- Job: the running track for a linear carriage's grooved rollers, one track on each side of an aluminium rail.
- The rail holds it in a 12 mm round seat, 500 mm long, open on one side.
- The rollers are made for a 12 mm track and touch it at two points, 30° above and below the horizontal. The worst contact force is 1 kN, at up to 500 mm/s.
- At each end it enters a 12.6 mm socket in an end block. The sockets' floors are 516 mm apart. The blocks are hung on these ends during assembly.
- Sprung felt wipers slide on over the ends. With no track in front of them, they creep up to 2 mm into its path.
- Dust, little oil. 400 a year.

Point contact at 1 kN would dent soft steel, so the rod is 100Cr6, induction hardened, ground centreless to 12 mm and hard chromed against rust where the oil is thin. Centreless grinding wants a plain cylinder, so there are no flats, holes or grooves; the rail's seat and the two sockets hold it.

It is 515.8 mm long, 0.2 mm less than the distance between the socket floors, so the blocks seat on the rail and never on the rod.

Each end tapers over 4.3 mm, by 2.5 mm on the radius, to a 7 mm tip. That is more than the 2 mm by which a felt creeps forward, so the rod pushes the felt back and doesn't catch it. The same taper leads the blocks and rollers on. About 3.6 mm of full diameter remains inside each socket for the block to hang on.

CAD program (CadQuery, mm):

```python
"""Guide rod."""

import cadquery as cq

STROKE = 226
SPARE_DRIVE, SPARE_FAR = 40, 20  # travel beyond the stroke
CARRIAGE_L = 214
ROD_D = 12
ROD_OUT = 8  # depth of the end blocks' sockets, into which each end stands out of the rail
ROD_END_PLAY, ROD_TAPER, ROD_TAPER_L = 0.2, 2.5, 4.3  # the taper leads rollers, felts and blocks on
RAIL_L = STROKE + SPARE_DRIVE + SPARE_FAR + CARRIAGE_L
ROD_L = RAIL_L + 2 * ROD_OUT - ROD_END_PLAY

half = [(0, ROD_L / 2), (ROD_D / 2 - ROD_TAPER, ROD_L / 2), (ROD_D / 2, ROD_L / 2 - ROD_TAPER_L)]

result = (
    cq.Workplane("XZ")
    .polyline([(r, -z) for r, z in half] + half[::-1])
    .close()
    .revolve(360, (0, 0), (0, 1))
)
```
